A gripper's piston needs a second rod out of the cylinder's rear, to carry an adjustable stop nut. Datum: the piston's rear face with the jaws shut, x forward.
- The front rod's M5 stud stands 6.5 mm out of that face. This part clamps the piston, and high-strength anaerobic adhesive locks the stud in it.
- Rear cover: from x = -0.5 to -15.5, hole 8.2 mm, O-ring 8 × 1.5 mm at x = -2 to -4. Stroke 6 mm forward.
- Stop nut: M6, 7 mm long, front face at x = -21.5 for the full stroke. It must set the stroke from 4.5 to 6 mm in steps of 0.5 mm, held by a radial M3 set screw.
- While a screw at the far end of the rods is turned, a 3 mm hex key from behind holds them.
- A wall stands at x = -29.5, with a 4.5 mm hole on the axis for the key.
- Load on the nut 190 N from the air, up to 480 N with a knock on the jaws. Yearly need: 1,000.

The seal runs on this rod between x = -2 and -10, so the first 15 mm are plain, ground to 7.96 mm. Stainless 303 suits the seal and turns well from bright bar.

Behind that comes an M6 thread to x = -28.5, 1 mm short of the wall. Its pitch is 1 mm, and two flats 5 mm apart are milled along it. The set screw therefore finds a flat at every half turn, which gives the 0.5 mm steps and keeps the screw off the thread. At the 4.5 mm setting the nut's front face stands at x = -20, still clear of the relief groove. That groove is 4.5 mm across and carries 480 / 15.9 = 30 MPa.

A hexagon 3.05 mm across flats is broached 3 mm deep into the rear end for the key. A round hole 4 mm deep beneath it takes the chips.

The part in build123d (millimetres):

```python
"""Tail rod. Origin: the face that bears on the piston."""

import math
from build123d import *

PITCH = {3: 0.5, 4: 0.7, 5: 0.8, 6: 1.0}  # ISO metric coarse threads
MOUTH = 0.5  # a countersink is so much wider than its hole
SEAL_LEAD = 20  # angle of the lead-ins that a seal passes
SLIP = 0.04
ROD_D = 8
STUD_M = 5
ROD_EDGE = 0.9
TAIL_PLAIN, TAIL_L, TAIL_M, TAIL_TAP = 15, 28.5, 6, 8
RELIEF_W = 2  # behind the threads
TAIL_FLATS = 5  # for the screw that locks the stop nut at each half turn
HEX_FLATS, HEX_DEPTH, HEX_HOLE, HEX_HOLE_DEPTH = 3.05, 3, 3.05, 4  # a 3 mm key holds the rod from behind while the screw at the far end is turned
SEAL_RISE = math.tan(math.radians(SEAL_LEAD))
BELOW = (Align.CENTER, Align.CENTER, Align.MAX)


def facing(way, points):
    """Places on a face that looks along way."""
    return [Plane(origin=p, z_dir=way) for p in points]


def drilled(d, depth, mouth=0):
    """A hole down from each current place, countersunk to mouth."""
    Cylinder(d / 2, depth, align=BELOW, mode=Mode.SUBTRACT)
    if mouth:
        Cone(d / 2, mouth / 2, (mouth - d) / 2, align=BELOW, mode=Mode.SUBTRACT)


def core_depth(depth, pitch):
    return depth + 2.5 * pitch


def tapped(d, depth, pitch=None):
    """A blind thread with its core hole."""
    pitch = pitch or PITCH[d]
    drilled(d, depth, d + MOUTH)
    drilled(d - pitch, core_depth(depth, pitch))


def outline(corners, plane=Plane.XY):
    """A face from its corners (u, v), or (u, v, radius) where they are rounded."""
    with BuildSketch(plane) as sketch:
        Polygon(*[c[:2] for c in corners], align=None)
        for u, v, radius in (c for c in corners if len(c) == 3):
            fillet(sketch.vertices().sort_by_distance((u, v, 0))[0], radius)
    return sketch.sketch


def turned(profile, mode=Mode.ADD):
    """A solid of revolution about X from its outline (x, diameter)."""
    ends = [(profile[-1][0], 0), (profile[0][0], 0)]
    revolve(outline([(x, d / 2) for x, d in profile] + ends), Axis.X, mode=mode)


def groove(x, size, to):
    """A ring groove about X that starts at x; size is its diameter and width, and it is open toward the diameter to."""
    d, w = size
    revolve(outline([(x, d / 2), (x + w, d / 2), (x + w, to / 2), (x, to / 2)]), Axis.X, mode=Mode.SUBTRACT)


def relief_d(m):
    return round(m - 1.5 * PITCH[m], 1)


ROD_FIT = ROD_D - SLIP
ROD_END_D = ROD_FIT - 2 * ROD_EDGE * SEAL_RISE
TAIL_THREAD = [(-TAIL_L, relief_d(TAIL_M)), ((TAIL_M - relief_d(TAIL_M)) / 2 - TAIL_L, TAIL_M), (-TAIL_PLAIN, TAIL_M)]
FLAT_L = TAIL_L - TAIL_PLAIN - RELIEF_W / 2
TAIL_SHOULDER = [(-TAIL_PLAIN, ROD_END_D), (ROD_EDGE - TAIL_PLAIN, ROD_FIT)]

with BuildPart() as rod:
    turned(TAIL_THREAD + TAIL_SHOULDER + [(0, ROD_FIT)])
    groove(-TAIL_PLAIN - RELIEF_W, (relief_d(TAIL_M), RELIEF_W), ROD_D)
    with Locations(*facing((1, 0, 0), [(0, 0, 0)])):
        tapped(STUD_M, TAIL_TAP)
    with Locations(*[(-TAIL_L, side * (TAIL_FLATS + TAIL_M) / 2, 0) for side in (-1, 1)]):
        Box(2 * FLAT_L, TAIL_M, TAIL_M, mode=Mode.SUBTRACT)
    with Locations(*facing((-1, 0, 0), [(-TAIL_L, 0, 0)])):
        drilled(HEX_HOLE, HEX_HOLE_DEPTH, HEX_HOLE + MOUTH)
    with BuildSketch(Plane.YZ.offset(-TAIL_L)):
        RegularPolygon(HEX_FLATS / 2, 6, major_radius=False)
    extrude(amount=HEX_DEPTH, mode=Mode.SUBTRACT)

result = rod.part
```
